- Centres a removable sample table on its driven hub and passes on the torque; 150 a year, in splashes.
- Datum: table axis, on top of the table's plate, z up, mm.
- The plate is 6 thick with a 62 hole. Three M4 countersunk screws, 12 long, come from below on radius 38.5, at 0°, 120° and 240°.
- The hub is 56 across up to z 3, then tapers to 52. Its flat top is at z 16.
- A 6 mm drive pin stands 12 above the hub's top, 20.5 from the axis, at 180°.
- An M6 thumb screw, 16 long under its shoulder, clamps the boss to the spindle from above.
- If someone sets the table down on the pin, it must be impossible to clamp.
- Loads: 2.4 N·m drive torque; 50 N at radius 161.5.
- Play may shift a cup at that radius by 1 mm at most.

Fit and reach decide this piece. The bore is 56.1 mm, 0.1 mm over the hub, and ends in a flat seat at z 16. Above it I leave a roof of 6 mm. The thumb screw then reaches 10 mm below the seat, while a table standing on the pin is 12 mm too high. The thread cannot catch.

The pin enters a slot 6.1 mm wide and 8 mm long, set radially so that it doesn't fight the bore over centring. Play of 0.1 mm at radius 20.5 becomes 0.8 mm at the cups, or 0.9 mm with the bore's own play. An 11 mm countersink under the slot guides the pin in. At 2.4 N·m the pin pushes with 117 N, little for aluminium.

An 88 mm flange, 10 mm thick, spreads the tilting load over the plate and takes 6 mm of each M4 screw. The body is turned from 6061-T6, the slot milled, and the whole anodised against splashes.

The part in FreeCAD (millimetres):

```python
"""Table boss."""

import math
import FreeCAD as App
import Part
from FreeCAD import Vector

UP = Vector(0, 0, 1)
DOWN = Vector(0, 0, -1)
CLEAR = {3: 3.4, 4: 4.5, 6: 6.6}
LOWER_T = 6
LOWER_Z = 124
TABLE_TOP = LOWER_Z + LOWER_T
HUB_D = 56
HUB_Z = 125
HUB_H = 21
DRIVE_PIN_R, DRIVE_PIN_D, HUB_PLAY = 20.5, 6, 0.1  # they set each cup within 0.9
DRIVE_SLOT = 8
DRIVE_SINK = 11
BOSS_SCREW_R, BOSS_H = 38.5, 22


def polar(r, angle, centre=(0, 0)):
    return centre[0] + r * math.cos(math.radians(angle)), centre[1] + r * math.sin(math.radians(angle))


def ring(r, count, z=0, start=0):
    return [Vector(*polar(r, start + k * 360 / count), z) for k in range(count)]


def holes(places, d, depth=8):
    return [Part.makeCylinder(d / 2, depth + 0.01, p + Vector(0, 0, 0.01), DOWN) for p in places]


def cutout(place, length, width, depth=8):
    r, x = width / 2, (length - width) / 2
    edges = [
        Part.LineSegment(Vector(-x, -r, 0), Vector(x, -r, 0)).toShape(),
        Part.Arc(Vector(x, -r, 0), Vector(x + r, 0, 0), Vector(x, r, 0)).toShape(),
        Part.LineSegment(Vector(x, r, 0), Vector(-x, r, 0)).toShape(),
        Part.Arc(Vector(-x, r, 0), Vector(-x - r, 0, 0), Vector(-x, -r, 0)).toShape(),
    ]
    window = Part.Face(Part.Wire(edges))
    window.translate(place + Vector(0, 0, 0.01))
    return window.extrude(DOWN * depth)


def turned(points, edge=0.5):
    """Revolves a half section (radius, z), given anticlockwise, with its outer corners broken."""
    corners = [Vector(r, 0, z) for r, z in points]
    section = []
    for a, b, c in zip(corners[-1:] + corners, corners, corners[1:] + corners[:1]):
        u, v = (b - a).normalize(), (c - b).normalize()
        if u.x * v.z - u.z * v.x > 0.99:
            section += [b - u * edge, b + v * edge]
        else:
            section.append(b)
    face = Part.Face(Part.makePolygon(section + section[:1]))
    return face.revolve(Vector(0, 0, 0), UP, 360)


bore, seat_z = (HUB_D + HUB_PLAY) / 2, HUB_Z + HUB_H - TABLE_TOP
part = turned([(bore, 0), (44, 0), (44, 10), (33, 10), (33, BOSS_H), (CLEAR[6] / 2, BOSS_H), (CLEAR[6] / 2, seat_z), (bore, seat_z)])
for hole in holes(ring(BOSS_SCREW_R, 3, 10), 4, 10):
    part = part.cut(hole)
part = part.cut(Part.makeCone(DRIVE_SINK / 2, 0, DRIVE_SINK / 2, Vector(-DRIVE_PIN_R, 0, seat_z), UP))
part = part.cut(cutout(Vector(-DRIVE_PIN_R, 0, BOSS_H), DRIVE_SLOT, DRIVE_PIN_D + HUB_PLAY))

result = part.removeSplitter()
Part.show(result)
```
